An air cylinder closes a clamping jaw, and this anchor holds the cylinder's rear pin on a flat steel plate. The pin is 20 mm thick and its axis lies 22 mm above the plate. The cylinder's two ears stand 24 mm apart inside and have a radius of 16 mm around the pin. They swing slightly and cannot be greased. The anchor is welded onto a tongue of the plate, 40 mm wide, that ends 30 mm in front of the pin axis. The cylinder pushes back and 8 degrees downward with 7.4 kN every 15 seconds, and pulls only lightly, to swing the jaw open. Dust is everywhere, and 60 anchors are needed a year.

The push tries to tip the anchor backward, so its foot is long in that direction. I laser-cut it from 20 mm S235, with a 47 mm foot that runs from 25 mm behind the pin to 22 mm in front. This leaves 8 mm of tongue in front and 10 mm at each side for a weld all round.

The tipping moment is 7.3 kN x 22 mm = 160 N m. The foot's section of 20 x 47 mm takes it at 22 MPa. The weld is a 6 mm fillet, with a throat of 4.2 mm. Round the foot, the throat has a section modulus of 7,000 mm³ and an area of 2 x (20 + 47) x 4.2 = 563 mm². Tipping loads it with 160,000/7,000 = 23 MPa, less 2 MPa for the downward part of the push, and shear with 7,300/563 = 13 MPa, together 25 MPa. Such a throat stands 36 MPa two million times and 26 MPa five million times, so this is low enough for a weld that is loaded millions of times, but the weld must not be smaller. Nor may it be much bigger, because the ears pass only 6 mm above the plate, right beside the anchor.

At 20 mm thick, the anchor leaves 2 mm to each ear. The 24 mm bore takes a self-lubricating bush with a 2 mm wall, under 7,400/(20 x 20) = 18.5 MPa. The eye's radius of 20 mm leaves 8 mm around it. The bore is drilled and reamed after welding, so distortion does not tilt the pin.

CAD program (build123d, mm):

```python
"""Cylinder anchor. Its origin lies on the pin; y points up from the plate, x to the front and z along the pin."""

import math
from build123d import *

def polar(r, angle, x=0, y=0):
    return x + r * math.cos(math.radians(angle)), y + r * math.sin(math.radians(angle))


HEAD_PLATE, HEAD_Z = (670, 540, 20), 1330
HEAD_TOP = HEAD_Z + HEAD_PLATE[2]
HINGE_X, HINGE_Z, LEVER_ARM = 385, 1335, 78
LEVER_T = 20
LEVER_EYE = 40
LUG_T = 8
LEVER_BUSH_D = 24
CYLINDER_PINS = 295
CYLINDER_TILT = 8
LEVER_PIN_Z = HINGE_Z + LEVER_ARM
ANCHOR_X, ANCHOR_Z = polar(-CYLINDER_PINS, CYLINDER_TILT, HINGE_X, LEVER_PIN_Z)
ANCHOR_FOOT = (-25, 22)

foot, r = HEAD_TOP - ANCHOR_Z, LEVER_EYE / 2
with BuildPart() as piece:
    with BuildSketch():
        with BuildLine():
            Polyline(polar(r, 160), (ANCHOR_FOOT[0], foot + LUG_T), (ANCHOR_FOOT[0], foot), (ANCHOR_FOOT[1], foot), (r, 0))
            CenterArc((0, 0), r, 0, 160)
        make_face()
    extrude(amount=LEVER_T / 2, both=True)
    Hole(LEVER_BUSH_D / 2)

result = piece.part
```
